- Valve member that limits the pressure in a hand pump: shut up to about 816 bar, then lifting to let oil back to the reservoir.
- Seat: the mouth of a Ø1.2 hole in toughened alloy steel, opened to Ø1.3 by a 60° cone.
- Chamber: Ø7, in line with the seat. Relieved oil must pass the needle on its way out.
- Spring: 6.5 outside, 3.9 inside, 18 long as fitted, pushing with 101 N toward the seat. Nothing else centres its upper end.
- Lift about 1 mm.
- Clean mineral oil, -10 to +50 °C.
- 5,000 a year. It must seal metal on metal and keep its setting.

Sealing 816 bar on a ring little over 1 mm across needs a hard, true cone. I turn the needle from 100Cr6 bearing steel and harden it, so that it beds its own narrow seat into the softer body.

The cone has the seat's 60° angle. It runs from Ø4 down to a Ø0.6 flat, so it enters the Ø1.2 hole and finds its centre without a fragile point.

Behind it a collar, Ø6.6 x 2 mm, takes the spring's 101 N and guides the needle in the Ø7 chamber. The gap round the collar has an area of 4.3 mm², nearly four times that of the Ø1.2 hole, so it does not throttle the relieved oil. A Ø3.2 stem, 5 mm long, reaches into the spring's 3.9 mm bore and keeps the push central. A 0.5 mm fillet joins stem and collar.

CAD program (CadQuery, mm):

```python
"""Overload needle."""

import math
import cadquery as cq

LEAD = 0.5
NEEDLE_D, NEEDLE_COLLAR, NEEDLE_STEM, NEEDLE_STEM_L = 6.6, 2, 3.2, 5
NEEDLE_BASE, NEEDLE_TIP, NEEDLE_ANGLE = 4, 0.6, 30


def lean(degrees):
    return math.tan(math.radians(degrees))


def needle_z(d):
    """Height above the needle's spring seat at which its cone has that diameter."""
    return NEEDLE_COLLAR + (NEEDLE_BASE - d) / 2 / lean(NEEDLE_ANGLE)


result = (
    cq.Workplane("XZ")
    .moveTo(0, -NEEDLE_STEM_L)
    .lineTo(NEEDLE_STEM / 2, -NEEDLE_STEM_L)
    .lineTo(NEEDLE_STEM / 2, -LEAD)
    .tangentArcPoint((NEEDLE_STEM / 2 + LEAD, 0), relative=False)
    .lineTo(NEEDLE_D / 2, 0)
    .lineTo(NEEDLE_D / 2, NEEDLE_COLLAR)
    .lineTo(NEEDLE_BASE / 2, NEEDLE_COLLAR)
    .lineTo(NEEDLE_TIP / 2, needle_z(NEEDLE_TIP))
    .lineTo(0, needle_z(NEEDLE_TIP))
    .close()
    .revolve(360, (0, 0, 0), (0, 1, 0))
)
```
